A carriage floats over two rails and is held sideways only by a soft magnetic field. In normal use it drifts up to 2 mm. In a collision it would jump off, and this part must catch it, with 4 kN on one catch. Four a year.

Measure outward from the carriage's middle and down from the underside of a crossbar, 54 mm wide, which has M8 threads at 80 and 114 mm. The rail's inner face is an aluminium strip at 143.5 mm, from 63 to 103 mm down. When warm, the carriage sinks 4 mm.

In between hang a frame, from 128 mm outward and down to 15 mm, and a cryostat, from 132 mm outward and down to 57 mm. The catch must not damage the strip.

The catch has to go down past the frame and then reach outward under the cryostat, so it is a hook. Its column ends at 126 mm, 2 mm short of the frame. Its nose, from 68 to 88 mm down, ends at 140.5 mm. That is 3 mm off the strip, more than the normal 2 mm drift.

Acetal spares the strip and is not magnetic. The column is weakest 28 mm down, where 4 kN on a 50 mm arm bends a section of 34 × 25 mm, less the screw hole, to about 44 MPa. Acetal yields near 65 MPa.

The blow tries to pull the outer side off the crossbar. So the outer screw runs the length of the column, with its head sunk in the foot, and takes about 4,000 × 78/42 = 7.4 kN. Its bare 13 mm head would press the acetal round the 9 mm hole with about 107 MPa and sink in. So an M8 washer, 16 mm wide and 1.6 mm thick, must lie under it, which brings this down to 54 MPa. The counterbore has room for both. The outline is milled from a block, with 4.5 mm radii in both inner corners.

The model, in CadQuery:

```python
"""Carriage catch. Drawn from the crossbar's underside, x from the carriage's middle and y up. Its nose reaches under a cryostat, toward the Y rail's inner strip."""

import cadquery as cq

MAGNET_GAP = 0.5
RAIL_Y = 175
Y_MAGNET = (40, 14, 25)
STRIP_T = 10
BED_W = 3 * Y_MAGNET[1] + 2 * MAGNET_GAP
CATCH_T, CATCH_PLAY = 25, 3
CARRIAGE_NOSE, CATCH_DROP, CATCH_LUG, CATCH_HEAD, CARRIAGE_CATCH_SCREWS = RAIL_Y - BED_W / 2 - STRIP_T - CATCH_PLAY, 88, 28, 10, (80, 114)
METRIC = {3: (0.5, 3.4, 6.5), 4: (0.7, 4.5, 8), 5: (0.8, 5.5, 10), 6: (1, 6.6, 11), 8: (1.25, 9, 14), 10: (1.5, 11, 18), 12: (1.75, 13.5, 20), 16: (2, 17.5, 26)}

short, long = CARRIAGE_CATCH_SCREWS
inner, outer, nose = short - 8, long + 12, 20 - CATCH_DROP
knees = [(short + 12, -CATCH_LUG), (outer, nose)]

catch = (
    cq.Workplane("XY")
    .polyline([(inner, 0), (inner, -CATCH_LUG), knees[0], (long - 12, -CATCH_DROP), (CARRIAGE_NOSE, -CATCH_DROP), (CARRIAGE_NOSE, nose), knees[1], (outer, 0)])
    .close()
    .extrude(CATCH_T / 2, both=True)
    .edges(cq.selectors.NearestToPointSelector((*knees[0], 0)) + cq.selectors.NearestToPointSelector((*knees[1], 0)))
    .fillet(4.5)
)
catch = (
    catch.copyWorkplane(cq.Workplane("XZ", origin=(0, -CATCH_LUG, 0)))
    .pushPoints([(short, 0)])
    .hole(METRIC[8][1])
)
catch = (
    catch.copyWorkplane(cq.Workplane("XZ", origin=(0, -CATCH_DROP, 0)))
    .pushPoints([(long, 0)])
    .cboreHole(METRIC[8][1], 17, CATCH_HEAD)
)

result = catch
```
